This tube carries a soil-testing cone down from its feed carriage into the seabed. It slides through a 30 mm plastic guide bush.

Datum: rear end, at the carriage.
- Rear: a stainless flange, bored 30.1 and 9 long, is welded on. A 2.2 sensor lead leaves there through a 3 wide groove in the flange's rear face.
- Front, at 458: the shoulder of a sleeve whose 21.9 spigot enters 14. A 4.1 hole in the spigot lies at 451, 135° round from the lead.
- Inside: a 21.8 plastic liner with a 4.1 hole at 438, on the same line. A 14 lead screw turns within it.

Loads: 500 N push, 1,000 N pull, and 35 N m of bending at the guide. Sea water and sand; 12 a year.

Bending decides the wall. A 30 × 22 tube has a section modulus of 1,884 mm³, so 35 N m gives 19 MPa. That is low for 316, which also welds to the flange and stands sea water.

Ground tube comes at the size that the bush needs, so I cut it to 458, face the ends and polish it once the flange is on. No turning is needed along its length.

Two M4 threads near the front hold the sleeve and the liner, each by a set screw in its hole. The sleeve's screw takes the whole 1,000 N pull: over a 4 wall, that is 1,000 / (4 × 4) = 63 MPa of bearing.

At the rear, a slot 3 wide and 9 long is open to the end. The lead bends out through it into the flange's groove and is not pinched against the carriage.

The model, in FreeCAD:

```python
"""Probe tube."""

import math
import FreeCAD as App
import Part
from FreeCAD import Vector

CARRIAGE_Y = 366
PROBE_D = 30
PROBE_BORE = 22
SLEEVE_Y = -92
SLEEVE_SPIGOT = 14
SLEEVE_SCREW = 7
LINER_SCREW = 6
LEAD_ANGLE = 45
LEAD_SLOT = 3
LEAD_SLOT_L = 9


def polar(r, angle):
    return r * math.cos(math.radians(angle)), r * math.sin(math.radians(angle))


def turned(*points):
    """Revolves (radius, z) about z; a third number chamfers that corner."""
    corners = []
    for before, p, after in zip(points[-1:] + points[:-1], points, points[1:] + points[:1]):
        corner = Vector(p[0], 0, p[1])
        if len(p) == 2:
            corners.append(corner)
            continue
        for q in (before, after):
            way = Vector(q[0], 0, q[1]) - corner
            corners.append(corner + way * (p[2] / way.Length))
    profile = Part.Face(Part.makePolygon(corners + corners[:1]))
    return profile.revolve(Vector(0, 0, 0), Vector(0, 0, 1), 360)


def radial_hole(d, depth, r, angle, z):
    """A drill that goes from radius r towards the axis."""
    return Part.makeCylinder(d / 2, depth, Vector(*polar(r, angle), z), Vector(*polar(-1, angle), 0))


def lead_slot(r, length, deep):
    """For the load cell's lead: a slot in the wall at +x, open at the end z = 0."""
    x = r - deep
    w = LEAD_SLOT / 2
    low_left, low_right = Vector(x, -w, -length), Vector(x, w, -length)
    top_left, top_right = Vector(x, -w, length - w), Vector(x, w, length - w)
    outline = Part.Wire([
        Part.LineSegment(low_left, low_right).toShape(),
        Part.LineSegment(low_right, top_right).toShape(),
        Part.Arc(top_right, Vector(x, 0, length), top_left).toShape(),
        Part.LineSegment(top_left, low_left).toShape(),
    ])
    return Part.Face(outline).extrude(Vector(2 * deep, 0, 0))


def tube(d, bore, length, edge=0.5, lead=1):
    return turned((bore / 2, 0, lead), (d / 2, 0, edge), (d / 2, length, edge), (bore / 2, length, lead))


PROBE_SCREW_ZS = [CARRIAGE_Y - SLEEVE_Y - back for back in (SLEEVE_SCREW, SLEEVE_SPIGOT + LINER_SCREW)]

length = CARRIAGE_Y - SLEEVE_Y
part = tube(PROBE_D, PROBE_BORE, length, 0.3, 0.5)
for z in PROBE_SCREW_ZS:
    part = part.cut(radial_hole(4, 6, PROBE_D / 2, 180 - LEAD_ANGLE, z))
part = part.cut(lead_slot(PROBE_D / 2, LEAD_SLOT_L, 5))

result = part.removeSplitter()
Part.show(result)
```
